- Closes one open end of a gel tray while hot agarose sets in it, up to 7 mm deep. It must seal with no clamp or tape.
- Pushed on and pulled off by hand, with about 30 N.
- The tray's end is a U in clear plastic, floor and walls 3 mm thick. It is 100 mm wide inside at the floor, and the walls lean out 1°. Corner radii are 0.5 mm inside and 1 mm outside.
- Heights from the tray's underside: lips, 117 mm across, begin at 32.8 mm; comb knobs near the end hang down to 22.2 mm.
- Every millimetre that it reaches into the tray shortens the gel.
- The tray should stand level on the bench with a dam on each end.
- Washed at 60 °C. 10,000 a year.

Sealing without a clamp means that the rubber itself must squeeze the tray. The dam is silicone of 50 Shore A, which takes hot agarose, pressed in a shut mould.

A U groove takes the tray's end. It is 2.5 mm wide for a 3 mm wall, so it presses on both faces of floor and walls. It is 5 mm deep, which also costs 5 mm of gel at this end. A square-edged mouth would be 0.25 mm too narrow for the wall on each side, and nothing would start the tray into it. So both edges of the groove are chamfered 0.6 mm all along the grooved face, which opens the mouth to 3.7 mm and leaves 4.4 mm of the depth to grip. The mould parts at the grooved face, so no flash lies on the sealing flanks.

The block is 116 x 25 x 9 mm, leaving 4 mm of rubber behind the groove. About 5 mm lies below the tray, so a pair of dams serves as its feet. The top is 20 mm above the tray's underside: well over a 7 mm gel, yet 2.2 mm under the comb's knobs.

The model, in OpenSCAD:

```openscad
// Casting dam. Lies on its back, origin on the lower edge; the U groove takes the tray's end, whose floor and walls it grips from both sides.

$fn = 96;

WALL = 3;
DRAFT = 1;
GEL = 100;
TRAY_H = 35;
DAM_L = 116;
DAM_H = 25;
DAM_T = 9;
DAM_FOOT = 5;
DAM_GROOVE = 5;
DAM_SQUEEZE = 0.5;  // the groove is a sixth narrower than the tray's wall
CORNER = 1.5;
EDGE_FILLET = 1;
MOUTH_CHAMFER = 0.6;

grip = DAM_SQUEEZE / 2;
outer_width = GEL + 2 * (WALL - grip);
outer_floor = DAM_FOOT + grip;
inner_width = GEL + 2 * grip;
inner_floor = DAM_FOOT + WALL - grip;
eps = 0.01;

function lean(height, angle = DRAFT) = height * tan(angle);

// A drafted U, open upward, from its width at the floor.
module trough(width, floor, radius) {
    top = width / 2 + lean(TRAY_H);
    offset(r = radius) offset(delta = -radius)
        polygon([
            [-width / 2, floor], [width / 2, floor],
            [top, floor + TRAY_H], [-top, floor + TRAY_H]
        ]);
}

// One corner of the dam: drafted, narrowest at the bottom, with a rounded lower edge.
module corner_post() {
    centre = CORNER - lean(DAM_T - EDGE_FILLET) - EDGE_FILLET / cos(DRAFT);
    steps = 24;
    rotate_extrude()
        polygon(concat(
            [[0, 0]],
            [for (i = [0 : steps])
                let (a = i * (90 - DRAFT) / steps)
                [centre + EDGE_FILLET * sin(a), EDGE_FILLET * (1 - cos(a))]],
            [[CORNER, DAM_T], [0, DAM_T]]
        ));
}

module blank() {
    hull()
        for (x = [-DAM_L / 2 + CORNER, DAM_L / 2 - CORNER], y = [CORNER, DAM_H - CORNER])
            translate([x, y, 0]) corner_post();
}

// Chamfers the upright edge between a groove wall and the drafted end face.
// direction points from the edge into the material, half_angle is half the corner's angle.
module mouth_chamfer(width, floor, direction, half_angle) {
    depth = MOUTH_CHAMFER * cos(half_angle);
    breadth = 2 * MOUTH_CHAMFER * sin(half_angle) + 2 * eps;
    translate([width / 2 + lean(DAM_H - floor), DAM_H, DAM_T])
        multmatrix([
            [1, 0, 0, 0],
            [0, 1, tan(DRAFT), 0],
            [0, 0, 1, 0],
            [0, 0, 0, 1]
        ])
            translate([0, 0, -DAM_GROOVE])
                linear_extrude(DAM_GROOVE + eps)
                    rotate(direction)
                        translate([-eps, -breadth / 2])
                            square([depth + eps, breadth]);
}

// Chamfers both edges of the groove all along the grooved face, where the tray's wall enters.
module face_chamfer() {
    start = DAM_T - MOUTH_CHAMFER;
    difference() {
        hull() {
            translate([0, 0, start])
                linear_extrude(eps)
                    trough(outer_width, outer_floor, 1 - grip);
            translate([0, 0, DAM_T])
                linear_extrude(eps)
                    offset(delta = MOUTH_CHAMFER)
                        trough(outer_width, outer_floor, 1 - grip);
        }
        hull() {
            linear_extrude(start)
                trough(inner_width, inner_floor, 0.5 + grip);
            linear_extrude(DAM_T + 2 * eps)
                offset(delta = -MOUTH_CHAMFER - 2 * eps)
                    trough(inner_width, inner_floor, 0.5 + grip);
        }
    }
}

module groove() {
    face_chamfer();
    translate([0, 0, DAM_T - DAM_GROOVE])
        linear_extrude(DAM_GROOVE + eps)
            difference() {
                trough(outer_width, outer_floor, 1 - grip);
                trough(inner_width, inner_floor, 0.5 + grip);
            }
    for (side = [0, 1])
        mirror([side, 0, 0]) {
            mouth_chamfer(outer_width, outer_floor, -(90 + DRAFT) / 2, (90 + DRAFT) / 2);
            mouth_chamfer(inner_width, inner_floor, 180 + (90 - DRAFT) / 2, (90 - DRAFT) / 2);
        }
}

difference() {
    blank();
    groove();
}
```
